- Locks the front and rear drives of a rubber track together once it is tight, and holds the bolt that tightens it.
- Datum: midway between the drives at axle height; u along the machine, v up.
- Two drive plates lie in one plane, their ends at u = ±28. Each has M5 threads at u = 36 and 58, v = ±14, mirrored on the other.
- Each drive plate may stand 1 mm either way from its nominal place along u.
- M8 tightening bolt through the datum, square to the plate, thrusting with about 710 N.
- The track draws the drives together with up to 1,300 N.
- Foam seals begin at u = ±72.
- Behind a cover, but damp. 2,000 a year.

Flat plate is enough, and at 2,000 a year the laser beats a press tool. The bolt's thrust bends the plate between the inner screws, 72 mm apart: 710 × 72 / 4 = 12.8 N·m. Beside the bolt's 9 mm hole 37 mm of width remains, and 5 mm of S355 there sees about 83 MPa.

The eight screw holes are slots 5.5 mm wide with 4 mm between their end centres. They let each drive move 2 mm either way, twice what is asked, while the track is being tightened. Afterwards the clamped friction of four M5 screws on each drive holds it against the track's pull.

A length of 136 mm covers the outer slots and ends at u = 68, 4 mm short of the seals. The height is 46 mm. Corners are rounded to 6 mm, and the plate is tumbled and zinc-plated.

The model, in CadQuery:

```python
"""Bridge plate. Holds the jack bolt, and clamps the front and rear gear plates together once the track is tight"""

import cadquery as cq

PLATE_T = 5
TENSION_PLAY = 1
BRIDGE_L, BRIDGE_H, BRIDGE_U, BRIDGE_V, BRIDGE_SLOT = 136, 46, (36, 58), 14, 4 * TENSION_PLAY
CLEARANCE = {3: 3.4, 4: 4.5, 5: 5.5, 6: 6.6, 8: 9}


def handed(hand, places):
    return [(hand * u, v) for u, v in places]


BRIDGE_SCREWS = [(u, s * BRIDGE_V) for u in BRIDGE_U for s in (-1, 1)]

bridge = (
    cq.Workplane("XY")
    .rect(BRIDGE_L, BRIDGE_H)
    .extrude(PLATE_T)
    .edges("|Z")
    .fillet(6)
)
screw_slots = (
    cq.Workplane("XY")
    .pushPoints(handed(1, BRIDGE_SCREWS) + handed(-1, BRIDGE_SCREWS))
    .slot2D(BRIDGE_SLOT + CLEARANCE[5], CLEARANCE[5])
    .extrude(PLATE_T)
)
jack_hole = cq.Workplane("XY").circle(CLEARANCE[8] / 2).extrude(PLATE_T)

result = bridge.cut(jack_hole).cut(screw_slots)
```
